At the front of a robot's rail an idler pulley turns the drive belt. This part carries the left end of its axle. Positions are (sideways from the rail's middle, height above its underside), in mm.

- Rail end: M8 threads at (62, 15) and (62, 65).
- Axle: Ø15, at height 62 and 38 ahead of the rail, reaching out to 48. It moves 6 mm to tension the belt, drawn by an M6 screw at 40 sideways. Belt load here: 2 kN.
- The pulley needs the space up to 30 sideways.
- Shock absorber: thread M25 x 1.5, 15 long, at (50, 93.5), facing the rail. It pushes forward with 3.2 kN.
- Front sheet: 76 ahead of the rail, upper edge at 103; M6 screws at (42, 15) and (62, 90).
- The carriage sweeps over at height 110.

80 a year.

One block does four jobs: axle seat, belt tensioner, absorber mount and bracket for the front sheet. It is milled from 6061-T6 flat bar, 76 x 108.5 x 46 mm, and painted.

A blind slot 21 mm long and 20 mm deep gives the axle its 6 mm. The draw screw's head bears in the front face, so the belt's pull presses the cheek against the rail.

The absorber pulls the other way, high up. About the lower edge, its 3.2 kN puts roughly 4.4 kN on the upper M8, which that screw carries easily. Both M8 heads are sunk 36 mm, so 60 mm screws still reach 20 mm into the rail.

The top clears the carriage by 1.5 mm, which leaves 2.5 mm of metal over the absorber's thread. Toward the front it slopes down by 8.5 mm and ends 3 mm below the sheet's edge.

CAD program (build123d, mm):

```python
"""Left idler cheek."""

import math
from dataclasses import dataclass
from build123d import *

PITCH = {3: 0.5, 4: 0.7, 5: 0.8, 6: 1, 8: 1.25, 10: 1.5}
CLEARANCE = {3: 3.4, 4: 4.5, 5: 5.5, 6: 6.6, 8: 9, 10: 11}
COUNTERBORE = {3: 6.5, 4: 8, 5: 9.5, 6: 11, 8: 14}
SLIP = 0.04
EDGE = 0.5
RAIL_FRONT = 1045
RAIL_BOTTOM = -140
PORTS = [(y, z) for y in (-62, 62) for z in (-75, -125)]
PULLEY_Z = -78
END_HALF = 76
BUFFER_THREAD = (25, 1.5, 15)
BUFFER_Y = 50
BUFFER_Z = -46.5
CHEEK_FROM, CHEEK_TOP, AXLE = 30, -31.5, 15
CHEEK_SLOPE = 36, 8.5  # length and fall: the top stands high round the shock absorber, and ends under the nose's edge
IDLER_TAKE_UP, DRAW_Y = 6, 40  # two screws draw the idler forward in its slots
CHEEK_SCREW_SEAT, DRAW_SEAT, NOSE_SCREWS = 36, 7, [(42, -125), (62, -50)]  # in each idler cheek
NOSE_X = 1121


def outline(points, plane=Plane.XY):
    return Face(Wire.make_polygon([plane.from_local_coords(p) for p in points]))


def chamfered(points):
    """The corners of a closed outline; a third number breaks that corner."""
    out = []
    for before, corner, after in zip([points[-1], *points], points, [*points[1:], points[0]]):
        if len(corner) < 3:
            out.append(tuple(corner))
            continue
        for other in (before, after):
            t = corner[2] / math.dist(corner[:2], other[:2])
            out.append((corner[0] + (other[0] - corner[0]) * t, corner[1] + (other[1] - corner[1]) * t))
    return out


def half_section(outer, inner=()):
    """The half section of a round piece, from rows of (diameter, z, chamfer), both front to rear."""
    inner = inner or [(0, outer[0][1]), (0, outer[-1][1])]
    return outline(chamfered([(d / 2, *rest) for d, *rest in [*outer, *inner[::-1]]]), Plane.XZ)


def end_edges(part, axis):
    """The edges round its first and its last face along an axis."""
    faces = part.faces().sort_by(axis)
    return faces[0].edges() + faces[-1].edges()


@dataclass
class Holes:
    """Like holes in one face, whose z looks out of the piece."""

    face: Plane
    at: list
    d: float
    depth: float
    through: bool = False
    pitch: float = 0  # tapped
    reamed: bool = False
    counterbore: tuple = ()  # diameter, depth
    countersink: float = 0
    pointed: bool = False  # the drill's point is drawn
    above: float = 0  # the face is rough or curved: metal may stand this far over it

    @property
    def core(self):
        return round((self.d - self.pitch) * 10 + 0.01) / 10 if self.pitch else self.d

    @property
    def drilled(self):
        return self.depth if self.through else self.depth + 3 * self.pitch + 1.0 * self.reamed

    def cutters(self):
        rows = [(self.d, -self.depth)]
        if self.pitch and not self.through:
            rows = [(self.core, -self.drilled), (self.core, -self.depth), *rows]
        if self.counterbore:
            rows += [(self.d, -self.counterbore[1]), (self.counterbore[0], -self.counterbore[1])]
        if self.countersink:
            mouth = rows[-1][0]
            rows += [(mouth, (mouth - self.countersink) / 2), (self.countersink, 0)]
        rows.append((rows[-1][0] + 2 * self.above * bool(self.countersink), self.above + 0.01))
        tip = -self.drilled - self.d / 2 * math.tan(math.radians(20)) * self.pointed
        cutter = Solid.revolve(half_section(rows, [(0, tip), (0, rows[-1][1])] if self.pointed else ()), 360, Axis.Z)
        return [self.face.location * Pos(x, y) * cutter for x, y in self.at]

    def threads(self):
        ends = [[list(self.face.from_local_coords((x, y, z))) for z in (0, -self.depth)] for x, y in self.at]
        return [{"male": False, "d": self.d, "pitch": self.pitch, "from": a, "to": b} for a, b in ends]


def tapped(face, at, m, depth, **more):
    return Holes(face, at, m, depth, pitch=PITCH[m], **more)


def clear(face, at, m, depth, sunk=0, **more):
    """Clearance holes for screws, with the heads sunk so deep."""
    return Holes(face, at, CLEARANCE[m], depth, True, counterbore=(COUNTERBORE[m], sunk) if sunk else (), **more)


def drill(holes):
    """Takes each set of holes out of the part that is being built."""
    for each in holes:
        add(each.cutters(), mode=Mode.SUBTRACT)


CHEEK = NOSE_X - RAIL_FRONT, CHEEK_TOP - RAIL_BOTTOM, END_HALF - CHEEK_FROM
CHEEK_MIDDLE = (CHEEK_TOP + RAIL_BOTTOM) / 2


def idler_cheek_holes(hand):
    """The cheek lies flat, about its middle: x along the rail, y up, z = 0 the face toward the pulley. The left one's front is toward +x, the right one's toward -x."""
    ends = [Plane((s * CHEEK[0] / 2, 0, 0), x_dir=(0, 0, -1), z_dir=(s, 0, 0)) for s in (-hand, hand)]
    spots = lambda end, points: [(y - CHEEK_FROM, (z - CHEEK_MIDDLE) * end.y_dir.Y) for y, z in points]
    screws = [clear(ends[1], spots(ends[1], PORTS[2:]), 8, CHEEK[0], CHEEK_SCREW_SEAT), clear(ends[1], spots(ends[1], [(DRAW_Y, PULLEY_Z)]), 6, CHEEK[0], DRAW_SEAT)]
    d, pitch, length = BUFFER_THREAD
    return [*screws, tapped(ends[1], spots(ends[1], NOSE_SCREWS), 6, 14), Holes(ends[0], spots(ends[0], [(BUFFER_Y, BUFFER_Z)]), d, length + 2, pitch=pitch)]


AXLE_SLOT, AXLE_SLOT_DEPTH, CHEEK_CORNER = (AXLE + IDLER_TAKE_UP, AXLE + SLIP), 20, 1


def cheek_outline(hand):
    """Counter-clockwise."""
    x, y, (length, fall) = CHEEK[0] / 2, CHEEK[1] / 2, CHEEK_SLOPE
    return [(hand * u, v) for u, v in ((-x, -y), (x, -y), (x, y - fall), (x - length, y), (-x, y))][::hand]


hand = 1

with BuildPart() as cheek:
    with BuildSketch() as blank:
        Polygon(*cheek_outline(hand), align=None)
        fillet(blank.vertices(), CHEEK_CORNER)
    extrude(amount=-CHEEK[2])
    chamfer(end_edges(cheek, Axis.Z), EDGE)
    with BuildSketch(), Locations((0, PULLEY_Z - CHEEK_MIDDLE)):
        SlotOverall(*AXLE_SLOT)
    extrude(amount=-AXLE_SLOT_DEPTH, mode=Mode.SUBTRACT)
    drill(idler_cheek_holes(hand))

result = cheek.part
```
